Power and data enter a robot arm through a panel connector under its foot. This part holds the connector in the foot's hollow sole.

- Foot: a round recess, Ø98 and 6 mm deep from the sole, with a Ø80 bore above it. Four M3 threads lie on Ø89, at every 90°.
- M3 cap screws with 3 mm heads go in from below and must stay above the sole.
- Connector: M20 × 1.5 thread on the recess's axis, a hexagon 25 mm across below and a nut 24 mm across above.
- The fitter pushes the mating plug on from below and pulls it off by hand.
- Dry, indoors; 400 needed a year.

The plate is a flat disc with five holes, so it is laser cut from 5052 sheet and tumbled to take off the burr. It needs no bend and no machining.

Thickness follows from the recess. At 2 mm the screw heads end 1 mm above the sole; at 3 mm they would be level with it and could hold the foot off its seat.

At Ø97 the disc drops in with 0.5 mm all round and laps 8.5 mm over the shoulder round the Ø80 bore. A push on the plug therefore goes straight into the foot, and the four screws carry only the pull.

The centre hole is Ø20.2 for the M20 thread, which leaves at least 1.9 mm of bearing under hexagon and nut. The screw holes are Ø3.4, with 2.3 mm of metal to the edge.

CAD program (CadQuery, mm):

```python
"""Socket plate. z = 0 is its underside, which lies 4 mm above the foot's sole."""

import cadquery as cq

CLEAR = {2.5: 2.9, 3: 3.4, 4: 4.5, 5: 5.5, 6: 6.6}
SOCKET_PLATE = 97
SOCKET_SHEET = 2
SOCKET_CIRCLE = 89
SOCKET_HOLE = 20.2


plate = (
    cq.Workplane("XY")
    .circle(SOCKET_PLATE / 2)
    .circle(SOCKET_HOLE / 2)
    .extrude(SOCKET_SHEET)
    .faces(">Z")
    .workplane(origin=(0, 0, SOCKET_SHEET))
    .polarArray(SOCKET_CIRCLE / 2, 0, 360, 4)
    .hole(CLEAR[3])
)

result = plate
```
